We need the left side cover of a toy tank's base. It must look like a track with its road wheels, and hide a driven tyre. It does not touch the ground: keep at least 3 mm clear.

Datum: x outward from the vehicle's centre plane, y backward from its front wall, z from the ground, in mm.
- The base ends at x 40.7, from y 0 to 79.6.
- Two posts take 2.3 mm screws from above, at x 36, y 14.6 and 31.5. Their tops are at z 10.
- The tyre is Ø30, centred at y 61, z 15, with its outer face at x 40.5.
- A mudguard overhangs the cover to x 48.4, with its underside at z 45.

The cover goes on from the side, before the mudguard. Expect knocks, drops and grabbing hands, indoors. Quantity: 200,000 a year.

The cover is a shallow ABS tray, moulded with its open side toward the base. It starts at x 41, clear of the tyre, and its walls are 1.6 mm.

Its lower edge runs level to a single corner at y 77, z 5.4, with a radius of 6 mm, so only about the lowest 5.5 mm of the tyre show. An edge that climbs from y 54 to z 20 at the back, as a real track's might, leaves about a third of the tyre's side in view.

The ribs stand 1.4 mm proud at a pitch of about 4.6 mm. The lowest are 4 mm off the ground and the highest 0.4 mm under the mudguard. They also lap 0.4 mm over the outer face, so the track reads from the side. Road wheel, hatches and panel lines are low relief on that face and leave the mould in the same direction.

Two tabs reach in to the posts. Each carries a pair of ribs, 4.8 mm apart, between which the screw head sits. The screw slots are open at the tab's end, so they form along the draw without a slide. The price is that only the screws' clamping resists an outward pull, which has to be tested.

The model, in build123d:

```python
"""Left rear pod."""

import math
from functools import cache
from build123d import *

WALL = 1.6
DRAFT = 0.6  # draft of walls, ribs and tabs, degrees; hatches and panel lines have none
CORNER, ROOT = WALL / 2, 0.5  # radii in the inside corners of walls, and at the roots of ribs and bosses
CLEAR = 2.5


def along(start, distance, degrees):
    return start[0] + distance * math.cos(math.radians(degrees)), start[1] + distance * math.sin(math.radians(degrees))


def heading(a, b):
    return math.degrees(math.atan2(b[1] - a[1], b[0] - a[0]))


POD_IN, POD_OUT, POD_TAB, POD_SCREWS = 41, 51, 10, [(36, 14.6), (36, 31.5)]


def station(axis, at):
    """The sketch plane square to an axis: it shows (y, z) across x, (x, z) across y and (x, y) across z."""
    return {"x": Plane.YZ.offset(at), "y": Plane.XZ.offset(-at), "z": Plane.XY.offset(at)}[axis]


def sketch(plane, outline):
    """A closed outline of corners (u, v) or (u, v, radius)."""
    with BuildSketch(plane) as drawn:
        Polygon(*[corner[:2] for corner in outline], align=None)
        for u, v, radius in [corner for corner in outline if len(corner) > 2]:
            fillet(drawn.vertices().sort_by_distance((u, v, 0))[0], radius)
    return drawn.sketch


def drawn_out(face, axis, start, end, taper):
    """Extrudes a sketch from start to end; its sides lean in by taper degrees."""
    way = Vector(*[(end > start) * 2 - 1 if a == axis else 0 for a in "xyz"])
    solid = extrude(face, abs(end - start), dir=way, mode=Mode.PRIVATE).solid()
    if not taper:
        return solid
    sides = [f for f in solid.faces() if abs(f.normal_at().dot(way)) < 0.5]
    return solid.draft(sides, Plane(station(axis, start).origin, z_dir=way), taper)


def pad(axis, outline, start, end, taper=DRAFT):
    return drawn_out(sketch(station(axis, start), outline), axis, start, end, taper)


def bar(axis, u0, u1, v0, v1, start, end, taper=DRAFT):
    return pad(axis, [(u0, v0), (u1, v0), (u1, v1), (u0, v1)], start, end, taper)


def post(axis, at, diameter, start, end, taper=DRAFT):
    plane = station(axis, start)
    way = [(end > start) * 2 - 1 if a == axis else 0 for a in "xyz"]
    base, length = Plane(plane.from_local_coords(tuple(at)), x_dir=plane.x_dir, z_dir=way), abs(end - start)
    if not taper:
        return Solid.make_cylinder(diameter / 2, length, base)
    return Solid.make_cone(diameter / 2, diameter / 2 - length * math.tan(math.radians(taper)), length, base)


def hole(axis, at, diameter, start, end):
    return post(axis, at, diameter, start, end, 0)


def creases(solid, inside):
    """The edges at which the surface bends by more than 30 degrees: its inside corners, or else its ridges."""
    normals = {}
    for face in solid.faces():
        for edge in face.edges():
            normals.setdefault(edge, []).append(face.normal_at(edge @ 0.5))
    return ShapeList(edge for edge, n in normals.items() if n[0].get_angle(n[-1]) > 30 and solid.is_inside(edge @ 0.5 + (n[0] - n[-1]) * 0.02) == inside)


def eased(room, axis, mouth, radius=CORNER):
    """A room with its corners rounded; the edges of its mouth stay sharp."""
    return room.fillet(radius, creases(room, False).filter_by(lambda edge: abs(station(axis, mouth).to_local_coords(edge @ 0.5).Z) > 0.001))


def rooted(rib, axis, level, radius=ROOT):
    """A rib, wall or boss with a fillet round its root, where it rises from a floor at that level."""
    floor = station(axis, level)
    way = math.copysign(1, tuple(rib.center())["xyz".index(axis)] - level)
    slab = bar(axis, -250, 250, -250, 250, level, level - 50 * way, 0)
    standing = rib.fuse(slab).solid()
    root = standing.faces().filter_by(floor).sort_by_distance(floor.origin + floor.x_dir * 240)[0].inner_wires().edges()
    return standing.fillet(radius, root).cut(slab).solid()


def cut(*tools):
    add(list(tools), mode=Mode.SUBTRACT)


def join(*solids):
    add(list(solids))


def inset(outline, gap):
    """The outline moved inward by gap."""
    ring = list(zip(outline[-1:] + outline[:-1], outline, outline[1:] + outline[:1]))
    turn = math.copysign(1, sum(b[0] * c[1] - c[0] * b[1] for _, b, c in ring))
    moved = []
    for a, b, c in ring:
        (p, q), (r, s) = along((0, 0), turn, heading(a, b) + 90), along((0, 0), turn, heading(b, c) + 90)
        mitre, convex = gap / (1 + p * r + q * s), math.copysign(1, turn * (p * s - q * r))
        moved.append((b[0] + (p + r) * mitre, b[1] + (q + s) * mitre, *[radius - convex * gap for radius in b[2:] if radius - convex * gap > 0.3]))
    return moved


def laid(outline, at, degrees=0):
    """The outline turned about its origin and moved to at."""
    return [(*along(along(at, p[0], degrees), p[1], degrees + 90), *p[2:]) for p in outline]


def oblong(width, height, corner=0, at=(0, 0), degrees=0):
    return laid([(u * width / 2, v * height / 2, *[corner] * (corner > 0)) for u, v in ((-1, -1), (1, -1), (1, 1), (-1, 1))], at, degrees)


def stroke(a, b, width):
    return oblong(math.dist(a, b), width, 0, ((a[0] + b[0]) / 2, (a[1] + b[1]) / 2), heading(a, b))


def treads(axis, outline, pitch, height, start, end):
    """Track ribs along an outline, all but its closing edge; each laps over the side as a tooth."""
    edges = sketch(Plane.XY, outline).edges()
    closing = edges.sort_by_distance(((outline[0][0] + outline[-1][0]) / 2, (outline[0][1] + outline[-1][1]) / 2, 0))[0]
    path, middle = Wire([e for e in edges if not e.is_same(closing)]), Face(Wire(edges)).center()
    count, ribs = round((path.length - 3) / pitch), []
    for k in range(count + 1):
        place = (1.5 + k * (path.length - 3) / count) / path.length
        at, way = path.position_at(place), path.tangent_at(place)
        turn = heading((0, 0), (way.X, way.Y)) + 180 * (way.cross(at - middle).Z < 0)
        ribs.append(pad(axis, laid([(-1.2, -1.45), (1.2, -1.45), (0.7, height), (-0.7, height)], (at.X, at.Y), turn), start, end))
    return ribs


@cache
def make_left_rear_pod():
    track = [(0, 5.4), (77, 5.4, 6), (77, 43.2, 12), (0, 43.2)]  # level below right to the back, to hide the tyre
    wheel, face = (55, 27), POD_OUT - 0.4
    with BuildPart() as pod:
        join(pad("x", track, POD_IN, face), *treads("x", track, 4.6, 1.4, POD_IN, POD_OUT))
        join(post("x", wheel, 19, face - 0.2, POD_OUT + 0.5, 15), pad("x", [(1.5, 11), (38, 11), (45, 20), (42.6, 22), (36.6, 14.6), (1.5, 14.6)], face - 0.2, POD_OUT + 0.7, 0),
             pad("x", [(1.5, 16), (35.6, 16), (41.6, 24), (41.6, 31), (30, 32), (27, 24), (23, 24), (21, 32), (1.5, 32)], face - 0.2, POD_OUT + 0.2, 0),
             pad("x", [(43.5, 32.4), (39, 37.6), (28, 37.6), (29, 33.2)], face - 0.2, POD_OUT + 0.7, 0),
             pad("x", [(21, 33.2), (20, 37), (6, 37), (3, 33.2)], face - 0.2, POD_OUT + 0.7, 0))
        cut(eased(pad("x", inset(track, WALL), POD_IN, face - WALL), "x", POD_IN), hole("x", (wheel[0] + 4, wheel[1] + 3), 6, face, POD_OUT + 1),
            *[pad("x", stroke(a, b, 1), face + 0.1, POD_OUT + 1, 0) for a, b in (((20, 27), (15.6, 23)), ((7.6, 33), (9.4, 37.4)))])  # with panel lines
        join(*[rooted(tab, "x", face - WALL, CORNER) for x, y in POD_SCREWS for tab in (
            bar("x", y - 4.1, y + 4.1, POD_TAB - 0.13, POD_TAB + 2.13, face - 1, x - 3.2),
            *[bar("x", y + s * 2.4, y + s * 3.9, POD_TAB + 1, POD_TAB + 7, face - 1, x - 2) for s in (1, -1)])])  # ribbed screw tabs
        cut(*[bar("x", y - CLEAR / 2, y + CLEAR / 2, POD_TAB - 1, POD_TAB + 3, x + 1.3, x - 4, -DRAFT) for x, y in POD_SCREWS])
    return pod.part


result = make_left_rear_pod()
```
